- Closes a screw well in the floor of a robot's elbow fork, so that the floor looks whole and gathers no dirt. It must come out again for service.
- Datum: the forearm's axis on the well's floor; z up; mm.
- Well: the part of a 38 mm circle that lies beyond x = 6, with upright walls; 11.5 deep up to the fork's floor.
- In it: two M3 screw heads, 5.5 across and 3 high, at (10.6, ±10.6). In some wells a 3 mm dowel at (15, 0) stands 0.5 proud.
- Above it the elbow's round barrel turns, 2.5 clear of the fork's floor. The barrel goes in after the plug, and is taken out before it for service.
- Load: a fingertip's push.
- 200 a year, for a dry laboratory.

The barrel turns only 2.5 mm above, so the lid lies flush with the fork's floor instead of overlapping it. It follows the well's outline with 0.15 mm of play and is 2 mm thick.

A flush lid has no rim to rest on. It therefore stands on a 5 mm foot, 11.5 mm long, which reaches the well's floor and takes a fingertip's push. At x = 10 the foot lies midway between the two screw heads and 5 mm clear of each. It also misses the dowel by 1 mm, so the same plug fits every well.

It is sintered in PA12 and painted like the fork. A bead of silicone holds it and can be cut when the screws have to be reached.

The model, in OpenSCAD:

```openscad
// Elbow plug. The origin lies on the elbow's axis, 49 mm above the well's floor; z points up.

$fn = 96;

GLUE_GAP = 0.05;
out_d = 38;  // output flange of the next module
clamp = 4;  // thickness of the next link under the output screws
out_circle = out_d - 8;
fork_floor = 37.5;
A5_FACE = 53;  // below the elbow
PLUG_T = 2;  // of the lids over a fork's screws

well_floor = clamp - A5_FACE;
foot_d = 5;
eps = 0.01;

// The screws of the next module lie in this, beside the bridge that covers the cable.
module head_well() {
    intersection() {
        circle(d = out_circle + 8);
        translate([26, 0]) square([40, 80], center = true);
    }
}

// Lies flush with the fork's floor and stands on a foot between the screws; a bead of silicone holds it.
module well_plug() {
    translate([0, 0, -fork_floor - PLUG_T])
        linear_extrude(PLUG_T)
            offset(delta = -GLUE_GAP * 3) head_well();
    translate([10, 0, well_floor])
        cylinder(d = foot_d, h = -fork_floor - PLUG_T - well_floor + eps);
}

well_plug();
```
